A plough's hitch mast is hinged at its foot; this strut holds it up against the push and pull of the tractor's top link.

- Lower end: M16 bolt through a lug on the plough beam.
- Upper end: M16 bolt 894 mm ahead of the lower one and 203 mm above it. It crosses the 45 mm gap between the mast's two bars.
- Both bolts lie square to the direction of travel. The strut runs in a vertical plane against the inside of the left mast bar.
- Load: about 8 kN along the strut, either way.
- Soil, rain and handling by users.
- 100 a year.

The eyes are √(894² + 203²) = 917 mm apart, and at that length buckling decides the section. A flat bar suits the narrow gap and bolts straight against mast and lug.

At 40 × 15 mm it buckles sideways at π² × 210,000 × 11,250 / 917² = 27.7 kN, more than three times the load. A 10 mm bar would go at 8.2 kN, with no margin left. In tension the section beside a bolt hole is 23.5 × 15 mm and sees 23 MPa.

It is laser-cut from S355 plate, 957 mm long, with 16 mm corner radii. The two holes are drilled to 16.5 mm. Its edges are broken on both sides because people will grab it, and then it is painted.

The part in CadQuery (millimetres):

```python
"""Brace."""

import math
import cadquery as cq

LINK_T = 15
MAST_TOP = (-823, 894)
MAST_FOOT = (-1035, 605)
FORK = 45
BRACE_DOWN = 115
BRACE_FOOT = (-1785, (FORK - LINK_T) / 2, 598)

BRACE_TOP = tuple(
    a + (b - a) * BRACE_DOWN / math.dist(MAST_TOP, MAST_FOOT)
    for a, b in zip(MAST_TOP, MAST_FOOT)
)
BRACE_LONG = math.dist(BRACE_TOP, BRACE_FOOT[::2])

result = (
    cq.Workplane("XY")
    .box(BRACE_LONG + 40, 40, LINK_T, centered=(True, True, False))
    .edges("|Z")
    .fillet(16)
    .translate((BRACE_LONG / 2, 0, 0))
    .faces(">Z")
    .workplane(origin=(0, 0, 0))
    .pushPoints([(0, 0), (BRACE_LONG, 0)])
    .hole(16.5)
)
```
